An operator sets a wire bonder from this panel, which carries ten dials with 28 mm skirts and M10 bushes, three snap-in paddle switches of 12 x 15 mm with 19 mm high bezels, a snap-in power rocker of 19 x 12.7 mm and three 3 mm indicator lamps. It lies in a console recess of 213.4 x 101.4 mm; from the recess's centre, 3.4 mm holes for its fixings are at (±101,±45) mm, and the console is open behind it over 192 x 90 mm. The rocker switches 230 V, so the panel must be earthed; loads are finger pushes, indoors, and each of the 300 machines a year takes one.

Seventeen openings for controls and lamps and five holes for studs, all in a flat plate, suit laser cutting. I use 5052 sheet, 1.9 mm thick, powder coated.

The plate is 212 x 100 mm, which leaves 0.7 mm all round in the recess. Pressed studs at (±101,±45) go through the console's holes, so no screw heads show. An M4 earth stud at (-90,-32) is masked during coating.

Eight dials stand in two rows, 36 mm apart along the row and 32 mm between rows, so the 28 mm skirts clear each other by 8 and 4 mm. The other two sit at the left. The paddles are 40 mm apart above the rows, with 5.5 mm between bezel and skirt. The rocker stands upright at the far left.

The model, in CadQuery:

```python
"""Left panel."""

import cadquery as cq

SIDES = (-1, 1)

PANEL_W = 212
PANEL_H = 100
PANEL_T = 1.9
PANEL_STUDS = [(u * 101, v * 45) for u in SIDES for v in SIDES]
PANEL_EARTH = (-90, -32)
LEFT_DIALS = [(76 - 36 * k, v) for v in (5, -27) for k in range(4)] + [(-68, -27), (-62, 25)]
LEFT_PADDLES = [(76 - 40 * k, 34) for k in range(3)]
LAMPS = [(-52, 3), (-50, -12), (-22, 34)]
POWER_SWITCH = (-89, 26)

panel = (
    cq.Workplane("XY")
    .rect(PANEL_W, PANEL_H)
    .extrude(-PANEL_T)
    .edges("|Z")
    .fillet(2)
    .pushPoints(PANEL_STUDS)
    .hole(3)
    .pushPoints([PANEL_EARTH])
    .hole(4)
    .pushPoints(LEFT_DIALS)
    .hole(10.2)
    .pushPoints(LEFT_PADDLES)
    .rect(12, 15)
    .cutThruAll()
    .pushPoints([POWER_SWITCH])
    .rect(12.8, 19.1)
    .cutThruAll()
    .pushPoints(LAMPS)
    .hole(3.1)
)

result = panel
```
